Job: throttle one air stream by hand, from open to shut in at least three turns, and never screw out under 7 bar.

Heights are from the manifold's underside.

- Seat: the edge of a 4 mm hole, 16 mm up, at the top of a 9.3 mm bore.
- Valve body: M7 × 0.75 thread from 7 mm up to 0.5 mm down. Its inner end, 7 mm up, is free. The stem can be put in from that end before the body is fitted.
- Seal: a 6 × 1 O-ring between 0.5 and 1.9 mm down, followed by a 6.1 mm guide hole to 9 mm down.
- Knob: 4 mm bore, 6.7 mm deep, clamped by an M3 grub screw. Its top face is 13 mm down when open.

Clean, dry air. 3,000 a year.

A cone of 15° a side meets the seat's edge. It measures 4 mm across at 13 mm up when open, so it has 3 mm to travel. On the M7 × 0.75 thread that is 4 turns.

An 8 mm collar above the thread meets the valve body's inner end when open, so the stem can't be screwed out. It passes inside the 9.3 mm bore with 0.65 mm all round. Air pushes outward with 28.3 mm² × 0.7 MPa = 20 N, which the thread carries; 3.8 mm of full thread is still engaged when shut.

The thread ends 0.3 mm below the underside, short of the O-ring, so the ring only ever touches the smooth 6 mm shank. Below that, a 3.95 mm end, 6 mm long, takes the knob against a shoulder. All of it is round, so it is turned in one piece from 303 stainless bar.

CAD program (CadQuery, mm):

```python
"""Valve stem, drawn open along X; x counts downward from the manifold's underside."""

from math import radians, tan
import cadquery as cq

AIR_D = 4
KNOB_TOP = 13
SHANK_D = 6
STEM_THREAD = (7, 0.75)
BOSS_H = 7
GLAND_FLOOR = 0.5
TRIM_SEAT = -16
TRIM_TRAVEL = 3
TRIM_ANGLE = 15
KNOB_BORE_D = 4
KNOB_IN = 6


def slope(angle):
    return tan(radians(angle))


TRIM_X, STOP_COLLAR_X, STEM_THREAD_X = TRIM_SEAT + TRIM_TRAVEL, -BOSS_H - 1.5, GLAND_FLOOR - 0.2
STEM_END_D = KNOB_BORE_D - 0.05
STEM_OUT = [(TRIM_X - 1.5, AIR_D - 3 * slope(TRIM_ANGLE)), (STOP_COLLAR_X, AIR_D + 2 * (STOP_COLLAR_X - TRIM_X) * slope(TRIM_ANGLE)),
            (STOP_COLLAR_X, 8), (-BOSS_H, 8), (-BOSS_H, SHANK_D), (1.5 - BOSS_H, SHANK_D), (1.5 - BOSS_H, STEM_THREAD[0]),
            (STEM_THREAD_X - 0.5, STEM_THREAD[0]), (STEM_THREAD_X, SHANK_D),
            (KNOB_TOP - 0.3, SHANK_D), (KNOB_TOP, SHANK_D - 0.6), (KNOB_TOP, STEM_END_D),
            (KNOB_TOP + KNOB_IN - 0.4, STEM_END_D), (KNOB_TOP + KNOB_IN, STEM_END_D - 0.8)]

stem = (
    cq.Workplane("XY")
    .polyline([(STEM_OUT[0][0], 0)] + [(x, d / 2) for x, d in STEM_OUT] + [(STEM_OUT[-1][0], 0)])
    .close()
    .revolve(360, (0, 0, 0), (1, 0, 0))
)

result = stem
```
